A robot's arm cable ends in a loose socket on the machine's deck. This part holds it down, so that the arm's plug can be pulled out with one hand.

- Socket: 21 mm across, lying on the deck with its axis 10.5 mm up. It has a waist 18 mm across and 12.4 mm long.
- The deck has two M4 threads, 10 mm deep, 19 mm to each side of the socket's axis, level with the middle of the waist.
- It must take 100 N along the socket, either way, and stop it from lifting.
- The socket must come off without cutting its cable.
- Humid greenhouse air.
- 10 a year.

The waist does the holding: a bridge that fills it can't slide along the socket, so no clamping force is needed. It is 12 mm wide in the 12.4 mm waist and open underneath, 18 mm across. It goes on from above after the cable is laid, and comes off the same way.

Ten a year suit printing in PA12, which needs no mould and doesn't rust.

The arch is 3.5 mm thick at sides and top and 23 mm high, rounded above so that cables don't catch. Pulling bears on the step between 18 and 21 mm. Over the upper half that is about 46 mm², so 100 N makes 2.2 MPa. Two ears, 4 mm thick, take the M4 screws. They reach 25 mm from the axis, which leaves the heads clear of the arch.

The part in FreeCAD (millimetres):

```python
"""Socket saddle. It lies in the socket's waist"""

import FreeCAD as App
import Part
from FreeCAD import Vector

ARM_COUPLER_D = 21
CLEAR = {2: 2.4, 3: 3.4, 4: 4.5, 5: 5.5, 6: 6.6, 8: 9}

SADDLE_FEET = [(-19, 0), (19, 0)]
SADDLE_EAR = 4

r = ARM_COUPLER_D / 2

# Arch with its two upper edges rounded
saddle = Part.makeBox(2 * r + 4, 12, 2 * r + 2, Vector(-r - 2, -6, 0))
top_edges = [e for e in saddle.Edges
             if e.CenterOfMass.z > 2 * r + 1 and abs(e.CenterOfMass.x) > r]
saddle = saddle.makeFillet(r, top_edges)

# Ears with rounded corners
ears = Part.makeBox(50, 12, SADDLE_EAR, Vector(-25, -6, 0))
corners = [e for e in ears.Edges if abs(e.CenterOfMass.z - SADDLE_EAR / 2) < 0.01]
ears = ears.makeFillet(3, corners)
saddle = saddle.fuse(ears).removeSplitter()

# Opening for the socket's waist
waist = Part.makeCylinder(r - 1.5, 12, Vector(0, -6, r), Vector(0, 1, 0))
saddle = saddle.cut(waist)
mouth = Part.makeBox(2 * r - 3, 12, r, Vector(-r + 1.5, -6, 0))
saddle = saddle.cut(mouth)

# Screw holes
for x, y in SADDLE_FEET:
    saddle = saddle.cut(Part.makeCylinder(CLEAR[4] / 2, SADDLE_EAR, Vector(x, y, 0)))

result = saddle.removeSplitter()
Part.show(result)
```
